- One of a pair that carries a sloping dough board from a carriage inside a machine's base. 600 a year.
- Datum: carriage top, middle of the foot; y back, z up.
- Between the pair: a steel block 36 wide, 40 deep and 16 high, which stands on the carriage and is joined to both.
- On top: two cross bars, each 30 wide, lying at 30°, falling to the front. Their undersides are centred at (y -220, z 119) and (y -33, z 226).
- The pair passes through a slot 50 deep, centred on y 0, in the base's top. Two loose clear sheets cover the slot; the pair pushes them along by their windows, which are 40.6 deep. At the lowest position this cover is at z 110; the base's top lies 2 lower and reaches forward to y -82.
- Load: 250 N down at y -315, 61 mm to one side of the pair's middle. The front bar then presses down with 379 N.
- Wet food area, washed daily.

The board hangs far in front of the slot, so the upright is a bracket: a vertical leg with an arm that reaches forward under both bars. Its main loads lie in one plane, so a flat plate on edge does the job. It is 304, 6 mm thick, laser-cut and tumbled.

The leg is 40 mm deep and leaves 5 mm to each side of the slot, and 0.3 mm in the sheets' windows. The top edge is cut at 30°, so the bars lie flat on it for welding. The arm tapers to about 15 mm at its nose.

The load sits off to one side, so one plate gets 379 x (0.5 + 61/42) = 740 N from the front bar. Where the arm is about 29 mm deep, that gives 111 N m over 858 mm³, or 129 MPa, against about 205 at yield.

The inner corner has a 30 mm radius and starts above the cover at the lowest position. The foot ends 2 mm above the carriage, so only the block bears on it.

The model, in FreeCAD:

```python
"""Upright. Drawn lying flat: x is the brief's y, to the back, y is its z, up from the carriage, and the thickness runs along z. The two bars lie on its top edge."""

import math
import FreeCAD as App
import Part
from FreeCAD import Vector

BATTEN = 40
BED_T = 10
BED_TOP = BATTEN + BED_T
SLOT_Y = -143
SLOPE = 30
BOARD_Y = -268
BOARD_Z = 424
BOARD_T = 12
TRAY_T = 3
STAND_BAR = (130, 30, 8)
STAND_BARS_Y = (-130, 85)
LEVEL_GAP = 13
UPRIGHT_T = 6
UPRIGHT_W = 40
UPRIGHT_KNEE = 106
UPRIGHT_FOOT = 2
LIFT_DOWN = 77
BUMPER_H = 15
LIFT_PLATE_T, LIFT_PLATE_Z = 10, BED_TOP + BUMPER_H + LIFT_DOWN
LIFT_PLATE_TOP = LIFT_PLATE_Z + LIFT_PLATE_T
CARRIAGE_T = 8
FEED_RISE = 30
FEED_Z = LIFT_PLATE_TOP + FEED_RISE
SC_AXIS = 19
CARRIAGE_Z = FEED_Z + SC_AXIS
STAND_Z = CARRIAGE_Z + CARRIAGE_T


def sin(degrees):
    return math.sin(math.radians(degrees))


def cos(degrees):
    return math.cos(math.radians(degrees))


SLOPE_AT = App.Placement(Vector(0, BOARD_Y, BOARD_Z), App.Rotation(Vector(1, 0, 0), SLOPE))


def spot(frame, x=0, y=0, z=0):
    return tuple(frame.multVec(Vector(x, y, z)))


TRAY_UNDER = -BOARD_T - TRAY_T
STAND_BAR_Z = TRAY_UNDER - LEVEL_GAP - STAND_BAR[2]


def under_bars(up, drop=0):
    _, y, z = spot(SLOPE_AT, 0, up, STAND_BAR_Z - drop)
    return y - SLOT_Y, z - STAND_Z


reach, half = STAND_BARS_Y[0] - STAND_BAR[1] / 2 - 8, UPRIGHT_W / 2
nose = under_bars(reach)
points = [(-half, UPRIGHT_FOOT), (half, UPRIGHT_FOOT), (half, nose[1] + (half - nose[0]) * sin(SLOPE) / cos(SLOPE)), nose, under_bars(reach, 15),
          (-half - 50, UPRIGHT_KNEE + 66), (-half, UPRIGHT_KNEE + 30)]
outline = Part.makePolygon([Vector(x, y, 0) for x, y in points + points[:1]])
part = Part.Face(outline).extrude(Vector(0, 0, UPRIGHT_T))

knee = Vector(-half, UPRIGHT_KNEE + 30, UPRIGHT_T / 2)
part = part.makeFillet(30, [e for e in part.Edges if e.CenterOfMass.distanceToPoint(knee) < 0.01])

result = part
Part.show(result)
```
